A hardened gear pin, Ø2.2 mm, has to stand firmly in an aluminium deck that is too soft to hold it directly. This part goes between the two.

- Datum: the deck's top face, z = 0. The deck is 4.0 mm thick, and its hole can be bored to suit. There is solid metal for 5.5 mm round the pin's axis.
- A wheel turns on the pin, with its underside at z = 0.2. It must not rub on the deck.
- The gears push the pin sideways with up to 1,100 N at z = 5.95, in either direction. Its far end is supported at z = 9.75.
- The pin must not turn or lift.
- Greased, up to about 80 °C.
- Yearly need: 3,000.

The foot of the pin takes at least 1,100 × 3.8 / 9.6 = 435 N, and it reverses. Directly in aluminium, a Ø2.2 pin would press it with 435 / (2.2 × 2.95) = 67 MPa, plus the tilting load. A steel sleeve of Ø7 brings the 67 down to 21 MPa and stays inside the solid metal. Tilting comes on top: the 435 N acts at the sleeve's top, 1.78 above the middle of its grip, and adds 6 × 435 × 1.78 / (7 × 2.95²) = 76 MPa at the seat's edge. That makes 97 MPa if the foot could tilt freely. But it is firmly held and also takes some of the pin's bending: if quite rigid, 1,100 × 3.8 × (9.6² − 3.8²) / (2 × 9.6²) = 1,763 N mm, which raises the 435 N by 1,763 / 9.6 to 619 N. The seat's edge then bears up to 619 / (7 × 2.95) + 6 × (619 × 1.78 + 1,763) / (7 × 2.95²) = 312 MPa. The deck's 6061-T6 yields at about 275 MPa, so at full load the seat can give and the pin work loose. Sleeve and seat must grow to Ø9, which brings the 312 down to 243 MPa and leaves 1 mm of the solid metal round them.

It is 3.4 mm long. It stands 0.15 above the deck, so the wheel runs on steel with 0.05 of float. Below it, 0.75 mm of deck remains as a floor.

The bore is Ø2.19, which grips the pin by 0.01. The outside is knurled to 7.02 for a Ø7.0 seat, and a 0.15 chamfer leads it in.

42CrMo4 is strong enough to hold the press fit and turns well from bar. The bore is reamed and the part blackened.

The part in FreeCAD (millimetres):

```python
"""Centre bush. Here z = 0 is its chamfered lower end, 3.25 mm below the deck's top face."""

import FreeCAD as App
import Part
from FreeCAD import Vector

EDGE = 0.15
PRESS = 0.01
CENTRE_PIN_D = 2.2
BUSH_PRESS = 0.02
CENTRE_SEAT_D, CENTRE_BUSH_L, CENTRE_BUSH_BORE = 7.0, 3.4, CENTRE_PIN_D - PRESS  # wide, to spread the centre pin's load over the aluminium
outside = CENTRE_SEAT_D + BUSH_PRESS
bore = CENTRE_BUSH_BORE
length = CENTRE_BUSH_L
edge = EDGE

bush = Part.makeCylinder(outside / 2, length)
if edge:
    lower = [e for e in bush.Edges if e.BoundBox.ZMax < length / 2]
    bush = bush.makeChamfer(edge, lower)
hole = Part.makeCylinder(bore / 2, length + 2, Vector(0, 0, -1))

result = bush.cut(hole)
Part.show(result)
```
